M8 inductive switches are pushed up into a gripper's body from below and clamped from the side. A bush between switch and clamp screw must grip the switch without harming its thread.

Datum: the lower mouth of the seat.
- Seat: 9.5 mm bore, 7.4 mm deep, ending at a lip that also stops the switch.
- Switch: M8 thread, slid in without turning.
- Clamp: M4 set screw, square to the axis, 3.7 mm above the mouth.
- The bush may not stand out of the seat.
- The switch must come out again when the screw is loosened.
- Dry indoor use; 1,600 a year.

A set screw pressed straight onto the switch would bruise its thread. The bush spreads that force, and brass is softer than a steel screw and springs enough to let go again. C360 turns and drills cleanly.

The outside is 9.42 mm, 0.08 mm under the seat, and the plain bore is 8 mm, so the switch slides in. That leaves a wall of 0.7 mm, thin enough to close. The length of 7.4 mm fills the seat exactly and puts the screw at mid-height.

A 1 mm slit runs the full length on one side. Set a quarter turn from the screw, it lets the ring close round the switch. Both ends are chamfered by 0.3 mm, so either can go in first.

CAD program (build123d, mm):

```python
"""Switch bush."""

from typing import NamedTuple
from build123d import *

class Drilled(NamedTuple):
    """A hole: its full diameter to depth, the angle of its point, and the chamfer at its mouth."""
    d: float
    depth: float
    point: float = 140
    mouth: float = 0.3


ON_FLOOR = (Align.CENTER, Align.CENTER, Align.MIN)
STEP_Z = 24
SMALL_EDGE = 0.3
FLOOR_Z = 32
SWITCH_LIP = 0.6  # thickness of the lip that stops the bush and the rim of the switch
SWITCH_SEAT = Drilled(9.5, FLOOR_Z - SWITCH_LIP, 180, 0)  # depth from the gripper's base; the seat's mouth is at STEP_Z
BUSH_D, BUSH_BORE, BUSH_LENGTH, BUSH_SLIT = SWITCH_SEAT.d - 0.08, 8, SWITCH_SEAT.depth - STEP_Z, 1

with BuildPart() as bush:
    Cylinder(BUSH_D / 2, BUSH_LENGTH, align=ON_FLOOR)
    chamfer(bush.edges().filter_by(GeomType.CIRCLE), SMALL_EDGE)
    Hole(BUSH_BORE / 2)
    Box(BUSH_D, BUSH_SLIT, BUSH_LENGTH, align=(Align.MIN, Align.CENTER, Align.MIN), mode=Mode.SUBTRACT)

result = bush.part
```
